Two small servo motors in a robot's forearm each drive a toothed belt. Each needs a mount that also tensions the belt. Sizes are from the motor's axis; v is the direction of the belt.
- Motor: 60 mm square flange, 8 thick, with a 50 mm pilot, 3 high. Four M4 screws, 12 long, come through the flange from behind on a 70 mm circle, at 45°.
- Casting: a window 62 wide and 66 along v, through which the motor hangs. Round it is a flat recess, 67 wide and 100 along v, with its corners cut off at 45°, 10 mm along each side. M4 threads at 13 mm either side, 39 mm ahead and behind.
- Adjustment: at least 1 mm each way along v, locked from outside with a hex key.
- Belt pull: 50 N rated, 150 N at peak.
- Inside a closed cover, with some belt dust.
- Yearly need: 800.

Motor and casting leave only a thin flat frame, so the mount is cut by laser from 4 mm S235. Steel earns its place through the threads: the motor's M4 screws bite directly into the plate and get almost six turns, with no nuts behind it.

The plate is 62 × 94 mm with cut corners. In the recess it can slide 3 mm each way along the belt before it touches. A 50.3 mm hole takes the motor's pilot and leaves nearly 6 mm of metal at each side.

Four slots, 4.5 wide and 7.5 long, run along the belt. They allow 1.5 mm each way, which changes the belt's path by about 3 mm. The screws through them only clamp: at about 3 kN each, friction holds 4 × 3,000 × 0.12 = 1,440 N, far above the belt's 150.

Zinc plating keeps rust off the sliding face.

The part in CadQuery (millimetres):

```python
"""Wrist motor plate. The motor's axis is z, its flange lies against z = 0, and v is y."""

import cadquery as cq

SERVO_PILOT = 50
SERVO_CIRCLE = 70
SERVO_SCREW = 4
MOTOR_PLATE_T = 4
M4_CLEARANCE = 4.5

result = (
    cq.Workplane("XY")
    .rect(2 * 31, 2 * 47)
    .extrude(MOTOR_PLATE_T)
    # with the corners cut off
    .edges("|Z")
    .chamfer(11)
    .edges("|Z")
    .fillet(3)
    .faces(">Z")
    .workplane(origin=(0, 0, MOTOR_PLATE_T))
    .hole(SERVO_PILOT + 0.3)
    .faces(">Z")
    .workplane(origin=(0, 0, MOTOR_PLATE_T))
    .polarArray(SERVO_CIRCLE / 2, 45, 360, 4)
    .hole(SERVO_SCREW)
    # The slots run along y, and tension the belt.
    .faces(">Z")
    .workplane(origin=(0, 0, MOTOR_PLATE_T))
    .rarray(2 * 13, 2 * 39, 2, 2)
    .slot2D(7.5, M4_CLEARANCE, 90)
    .cutThruAll()
)
```
